Fitters reach the fuses of a small carrier vehicle through a hatch in its deck. They need the fuse rail raised from the chassis to hand height.

Take the middle of the rail's underside as datum. The rail is a 35 x 7.5 top-hat section, 124 long, across the vehicle, with M4 screws 55 to each side. Fuse holders on it reach 45 to front and rear and 72 up, and weigh about 0.3 kg in all. The chassis offers a flat steel top 80 below the datum, from 36 in front of it to 32 behind, over the rail's whole length.

Allow for 50 N from a hand on a holder, in any direction. The place is dry. One per vehicle, 120 a year.

The rail needs a flat seat and two threads, 80 above a steel surface. A folded angle does this with one bend and leaves the space under the rail open from behind. A box or two separate pillars would only add pieces.

I cut it from 3 mm S235, fold it and tap two M4 holes at 55 to each side. It is as long as the rail, 124, and 46 wide, so the 35 mm rail lies fully on it. The leg stands at the front edge and is welded along its foot.

The worst push is level, at a holder's top, 152 above the foot: 50 x 152 = 7,600 N mm on a section of 124 x 3, or about 41 MPa. The same 3 mm gives the M4 screws four turns of thread.

The model, in CadQuery:

```python
"""Fuse stand. An angle welded to the chassis; the origin is the middle of its top, under the fuse rail."""

import cadquery as cq

BASE_T = 5
CLEARANCE = 25
FLOOR = CLEARANCE + BASE_T
BRIDGE_T = 4
CASTOR_H = 100
BRIDGE_TOP = CASTOR_H + BRIDGE_T
SHEET_T = 2
PILLAR_L = 110
PLATE_TOP = FLOOR + PILLAR_L + SHEET_T
STAND_H, STAND_W, STAND_T = 80, 46, 3  # lifts the fuses to where a hand reaches them through the hatch
DIN_END = 7
DIN_RAILS = {"DIN rail": ((0, -8, PLATE_TOP), 284), "Fuse rail": ((60, 266, BRIDGE_TOP + STAND_H), 124)}  # middle, length
SIDES = (1, -1)

t, length = STAND_T, DIN_RAILS["Fuse rail"][1]
back = -STAND_W / 2
stand = (
    cq.Workplane("YZ")
    .polyline([(back, -STAND_H), (back, 0), (STAND_W / 2, 0), (STAND_W / 2, -t), (back + t, -t), (back + t, -STAND_H)])
    .close()
    .extrude(length / 2, both=True)
    .edges(cq.selectors.NearestToPointSelector((0, back + t, -t)))
    .fillet(t)  # inside of the fold
    .edges(cq.selectors.NearestToPointSelector((0, back, 0)))
    .fillet(2 * t)  # outside of the fold
    .copyWorkplane(cq.Workplane("XY"))
    .pushPoints([(s * (length / 2 - DIN_END), 0) for s in SIDES])
    .hole(4)
)

result = stand
```
